Two a year are needed of a short member that carries the bow of a submersible's pontoon, with a manipulator or a tool hung on it. Its after end is welded to the front face of a cross beam 80 mm high, and its forward end to a steel bulkhead 560 mm ahead of that face, whose lower edge stands 21 mm above the beam's underside. A fore-and-aft rail, 50 mm wide, runs directly above, with its underside level with the beam's top, and is welded to it. Nothing should hang lower than the beam. With the arm stretched out in air, or the craft snatched by the hoist, the bending moment at the beam is up to 4 kN·m. The member works in sea water from the surface to 610 m, where any closed air space would be crushed.

The room under the rail is exactly the beam's height, so an 80 mm high section fills it; 50 mm wide matches the rail above, and both can be welded along their edges. I use 50 × 80 × 5 mm stainless 316 hollow section, sawn square to 560 mm.

With its rounded corners its section modulus is 22,970 mm³, and 19,870 mm³ through the side holes near the beam. If it took the whole 4 kN·m alone it would see 174 MPa, and 201 MPa at those holes. That is only just below the yield of about 205 MPa, but the rail above shares the load.

The beam closes one end and the bulkhead all but a low slot of the other, so the tube gets its own ways to flood. A 10 mm hole in the bottom wall, 60 mm from the bulkhead, drains it. Two more 10 mm holes go through both side walls, one near each end, with their upper edges 4 mm below the inside of the top. Air can leave there whichever end is higher; the top wall can't be used, as the rail covers it.

The part in CadQuery (millimetres):

```python
"""Bow stringer. The bow points to -y and z is up; the origin lies on the tube's axis, 230 mm aft of its after end."""

import cadquery as cq

BOW_Y = -800
BEAM = 80
SEAT_YS = (-190, 190)
RAIL_Y0 = BOW_Y + 10
DRAIN_D = 10


def box_tube(plane, w, h, wall, length, r=8):
    """Feature: a length of hollow section from the plane along its normal."""
    outside = cq.Workplane(plane).rect(w, h).extrude(length).edges("|Y").fillet(r)
    inside = (
        cq.Workplane(plane)
        .rect(w - 2 * wall, h - 2 * wall)
        .extrude(length)
        .edges("|Y")
        .fillet(r - wall)
    )
    return outside.cut(inside)


def along_y(y):
    return cq.Plane(origin=(0, y, 0), xDir=(1, 0, 0), normal=(0, 1, 0))


rail = box_tube(along_y(RAIL_Y0), 50, BEAM, 5, SEAT_YS[0] - BEAM / 2 - RAIL_Y0)

bottom_drain = (
    cq.Workplane("XY", origin=(0, 0, -BEAM / 2))
    .center(0, RAIL_Y0 + 60)
    .circle(DRAIN_D / 2)
    .extrude(5)
)
side_drains = (
    cq.Workplane("YZ")
    .pushPoints([(y, 26) for y in (RAIL_Y0 + 60, SEAT_YS[0] - BEAM)])
    .circle(DRAIN_D / 2)
    .extrude(25, both=True)
)

result = rail.cut(bottom_drain).cut(side_drains)
```
